At the tail of a ride-on straw machine, the platform's stair post must hang from an M16 bolt in the machine's frame. Take the bolt as origin, x toward the tail and z upward. The post is 50 mm wide, from x = 180 to 230, and runs from z = -610 to 470. Its flat side and the frame's flat side face each other 3 mm apart, and the part goes in that gap. The frame's tube is 80 mm wide, centred on the bolt. In the same gap, the stair's side plate reaches up to z = -360 at the post. With a driver on the stair the post pulls down with 2.2 kN. One per machine, 25 machines a year.

The 3 mm gap settles the thickness, so the plate gets its stiffness from depth. I laser-cut it from 3 mm S235. Along the post it is 400 mm high, from z = -340 to 60. That gives long welds and stays 20 mm above the stair's side plate. It overlaps the post by 40 mm and stops 10 mm short of the far edge, which leaves a ledge for the weld.

Toward the bolt the lower edge slopes up, and the plate ends as a 120 mm high tab, level with the frame tube's edge at x = -40. At the post the load bends it with 0.4 kNm, only 5 MPa at that depth. The 17.5 mm hole sees 46 MPa from the bolt if the clamped joint slips. The corners are rounded to 8 mm.

The model, in FreeCAD:

```python
"""Tie plate."""

import FreeCAD as App
import Part
from FreeCAD import Vector

Y = Vector(0, 1, 0)
CLEAR = {3: 3.2, 4: 4.5, 6: 6.6, 8: 9, 10: 11, 12: 13.5, 14: 16, 16: 17.5, 20: 20.5}  # clearance holes
SHEET = 3
TUBE_50 = (50, 50, 3)
STUB_X = 1700
STUB_BOLT = 3360
STAIR_X = 1880


def slab(points, thickness, radius=0):
    """A polygon in x and z, with its corners rounded. Extrudes evenly to both sides."""
    corners = [Vector(x, -thickness / 2, z) for x, z in points]
    shape = Part.Face(Part.makePolygon(corners + corners[:1])).extrude(Y * thickness)
    if radius:
        shape = shape.makeFillet(radius, [e for e in shape.Edges if e.BoundBox.YLength > thickness / 2])
    return shape


end = STAIR_X + TUBE_50[0] - 10
points = [(STUB_X - 40, 3420), (STUB_X - 40, 3300), (STUB_X + 90, 3020), (end, 3020), (end, 3420)]
plate = slab([(x - STUB_X, z - STUB_BOLT) for x, z in points], SHEET, 8)
hole = Part.makeCylinder(CLEAR[16] / 2, 3 * SHEET, Vector(0, -1.5 * SHEET, 0), Y)

result = plate.cut(hole)
Part.show(result)
```
